Design the closing member of the quarter-turn valve in a vacuum oven's pump line.

Dimensions are from the valve's centre, where flow axis and stem axis cross at right angles.
- Two PTFE seats, one on each side along the flow axis, have spherical cups for a diameter of 18 mm. They touch the member between radii of 5 and 7.1 mm about the flow axis.
- The line's bore is 10 mm and must not narrow when open.
- The stem ends in a flat tang, 3.9 mm thick and 7.9 mm wide, whose tip is 6.7 mm from the centre. It lies along the flow when the valve is shut, and turns 90°.
- Torque at the stem: up to 3 N m.
- When shut, 0.101 MPa may act from either side, and should help the seal.
- The chamber around it is 19 mm in bore.
- Solvent vapours, below 100 Pa, no grease or plating.
- We need 300 a year.

This is a floating ball: 18 mm across, bored 10 mm like the line, and driven by a slot. It is turned from solid 316L, which withstands the vapours bare, and polished because it rubs dry on PTFE.

The slot is 4 mm wide for the 3.9 mm tang and runs square to the bore. When the valve is shut it therefore lies along the flow, and air pressure can slide the ball along the tang on to the far seat. Its floor is 6.5 mm from the centre. That leaves 1.5 mm of metal over the bore, and keeps the seats' contact unbroken between radii of 5 and 6.5 mm.

The bore's ends are cut flat, 14.4 mm apart. On a full sphere the bore would end in an edge of 56°, which would pass over the soft seats at every turn. With the flats, the edge that meets them has 143°.

CAD program (OpenSCAD, mm):

```openscad
// Ball.

$fn = 96;

BORE = 10;
BALL_D = 18;
BALL_L = 14.4;
BALL_SLOT = 6.5;
TANG = 4;

difference() {
    rotate_extrude()
        intersection() {
            circle(d = BALL_D);
            translate([BORE / 2, -BALL_L / 2])
                square([BALL_D, BALL_L]);
        }
    translate([-BALL_D, BALL_SLOT, -TANG / 2])
        cube([2 * BALL_D, BALL_D - BALL_SLOT, TANG]);
}
```
